A photoelectric sensor looks forward between the forks to see the pallet. Design its holder, on the tilting fork carrier.

Datum: truck centreline, rear face of the lower fork bar as y 0, floor as z 0 with the forks down.

- Sensor: M18 × 1 barrel on the centreline, axis at z 64, with a 4 mm lock nut (24 across flats) on each side of the holder.
- Fork bar: its lip reaches down to z 84, but is cut away over x ±65, where the underside is at z 97; the sensor looks out beneath it.
- The forks are slid to this gap to be taken off. Their lower hooks, z 58 to 94, then pass just ahead of y 0.
- Two lugs of S355, 15 thick, at x ±15 to ±30, run back from the bar to y −57. Their undersides are at z 103.
- Between them a cylinder eye, Ø40, swings about y −35, z 125.

The sensor weighs 60 g; expect knocks from floor joints. 120 a year, painted.

The two lugs stand close above the sensor, so the tab hangs from their undersides: a flat 6 mm S355 plate, laser-cut and welded on. It is 60 wide at the top, to match the lugs' outer faces, and narrows to 34 at the bottom.

Its front face stands at y −6, because its upper part has to pass behind the fork bar, and the nut and barrel must not stand out past y 0, into the way of the forks' hooks. The front nut takes 4 of that gap. The tab ends at z 103, so its rear corner stays √(23² + 22²) − 20 = 12 clear of the cylinder's eye.

The sensor's hole is 18.5, at z 64. The nut's corners reach up to z 78, under the bar's 97. Below the hole 7.7 mm of plate remain, and the bottom corners are rounded at R10.

For a 60 g sensor the 6 mm is for knocks and an easy weld, not for its weight.

The model, in CadQuery:

```python
"""Sensor tab, drawn flat: x is the brief's x, and y is its z, the height over the floor.

The thickness runs along z toward the truck's rear; z 0 is the front face, at the brief's y -6.
"""

import cadquery as cq

RAM_Z = 125
FORK_T = 40
FORK_Z = 8
PALLET_SENSOR_Z = FORK_Z + FORK_T + 16
SENSOR_TAB_T = 6

tab = (
    cq.Workplane("XY")
    .polyline([
        (17, PALLET_SENSOR_Z - 17),
        (30, RAM_Z - 22),
        (-30, RAM_Z - 22),
        (-17, PALLET_SENSOR_Z - 17),
    ])
    .close()
    .extrude(SENSOR_TAB_T)
    .edges("|Z")
    .edges("<Y")
    .fillet(10)
    .faces(">Z")
    .workplane(origin=(0, PALLET_SENSOR_Z, 0))
    .hole(18.5)
)

result = tab
```
